The long wall of a wagon's load box stands on a flat deck and leans outwards at 14°. Two 20 mm square stakes, bolted with M6 to its outer face 280 mm either side of its middle, plug into the chassis; on its inner face, glued strips that guide the end walls reach 392.5 mm from the middle. The box must be at least 190 mm deep, and the wall must take 150 N pushed outwards at its top edge. It is lifted off by hand, and used in sun and rain. 20,000 are made a year.

Plywood of 12 mm is light to lift off and takes both glue and bolts. A 150 N push midway between the stakes gives 150 × 0.56 / 4 = 21 Nm; over the board's full height that is about 4 MPa.

The board is 785 mm long, so it ends flush with the outer strips. It is 225 mm high, which at 14° gives about 218 mm of depth. The lower edge is bevelled at 14° and so stands flat on the deck instead of on a corner, which would crush. The top edge has 1.5 mm bevels for the hands.

Four 6.6 mm holes take the M6 bolts, two per stake, 35 and 178 mm up; the wide spacing keeps the stake in line with the board.

All the cuts are straight, so the board is ripped and cross-cut on a saw and drilled in a jig.

CAD program (FreeCAD, mm):

```python
"""Side board, drawn lying on its outer face (z = 0): x runs up the board from that face's lower edge, y along it from the middle."""

from math import radians, tan

import FreeCAD as App
import Part
from FreeCAD import Vector


def tand(a): return tan(radians(a))


PLY, EASE = 12, 1.5
REAR_Y = 280
LEAN = 14
SOCKET_Y = REAR_Y
SIDE_L = 785
SIDE_H = 225
BOLTS_X = (35, 178)
BOLT_HOLE = 6.6
SIDE_SECTION = [(0, 0), (SIDE_H - EASE, 0), (SIDE_H, EASE), (SIDE_H, PLY - EASE), (SIDE_H - EASE, PLY), (-PLY * tand(LEAN), PLY)]
BOLTS = [(x, y) for y in (-SOCKET_Y, SOCKET_Y) for x in BOLTS_X]

section = [Vector(x, -SIDE_L / 2, z) for x, z in SIDE_SECTION]
board = Part.Face(Part.makePolygon(section + section[:1])).extrude(Vector(0, SIDE_L, 0))
bolt_holes = [Part.makeCylinder(BOLT_HOLE / 2, 3 * PLY, Vector(x, y, -PLY)) for x, y in BOLTS]

result = board.cut(bolt_holes)
Part.show(result)
```
